- The removable pivot of a folding bed, 13 in each, one type for three kinds of joint.
- Every joint passes a 25 mm square tube and a 1.6 mm nylon washer. Then comes either a 4 mm steel plate (12 joints), or a 2.5 mm plate with a wave spring that needs 2.4 mm of room (one joint).
- All holes are 8.5 mm, through powder-coated steel.
- The joint must turn freely with the nut fully tight and must not loosen with use.
- The far end takes a standard M6 washer, 1.6 mm thick, and an M6 lock nut, up to 7 mm high.
- Up to 1,000 N across the pivot. The heads face outward, where people brush past.
- 260,000 a year.

To turn freely under a tight nut, the nut must stop on the screw and not on the joint. So the screw has a plain 8 mm shoulder, 31.5 mm long, with a smaller M6 end. The 4 mm joints stack up to 30.6 mm and keep 0.9 mm of play. In the spring joint, 25 + 1.6 + 2.5 leaves exactly the 2.4 mm that the spring needs.

The shoulder fills the whole grip, so no thread runs in a hole. Shear on it is 1,000 / 50 = 20 MPa. The threaded end is 10 mm long; washer and nut take up to 8.6 mm.

The head is a low dome, 16 mm across and 4.4 mm high, with no corners to catch clothes, and has a 5 mm hexagon socket.

At this volume it is cold headed from C10C with a rolled thread, and blackened, which adds almost nothing to the diameter.

The model, in CadQuery:

```python
"""Pivot screw."""

import math

import cadquery as cq

PIVOT_D = 8
DOME_D = 16
DOME_H = 4.4
DOME_RIM = 0.8
DOME_TOP = 6.5
DOME_R = 8
SOCKET = 5
SOCKET_DEPTH = 2.6
PIVOT_L, THREAD_D, THREAD_L, PITCH = 31.5, 6, 10, 1
THREAD_CORE = THREAD_D - 0.65 * PITCH

r, thread, core, tip = PIVOT_D / 2, THREAD_D / 2, THREAD_CORE / 2, -PIVOT_L - THREAD_L
screw = (
    cq.Workplane("XZ")
    .moveTo(DOME_TOP / 2, DOME_H)
    .lineTo(0, DOME_H)
    .lineTo(0, tip)
    .lineTo(thread, tip)
    .lineTo(thread, -PIVOT_L - PITCH)
    .lineTo(core, -PIVOT_L - PITCH)
    .lineTo(core, -PIVOT_L)
    .lineTo(r, -PIVOT_L)
    .lineTo(r, 0)
    .lineTo(DOME_D / 2, 0)
    .lineTo(DOME_D / 2, DOME_RIM)
    .radiusArc((DOME_TOP / 2, DOME_H), -DOME_R)
    .close()
    .revolve(360, (0, 0, 0), (0, 1, 0))
)
socket = (
    cq.Workplane("XY")
    .workplane(offset=DOME_H)
    .polygon(6, SOCKET / math.cos(math.pi / 6))
    .extrude(-SOCKET_DEPTH)
)

result = screw.cut(socket)
```
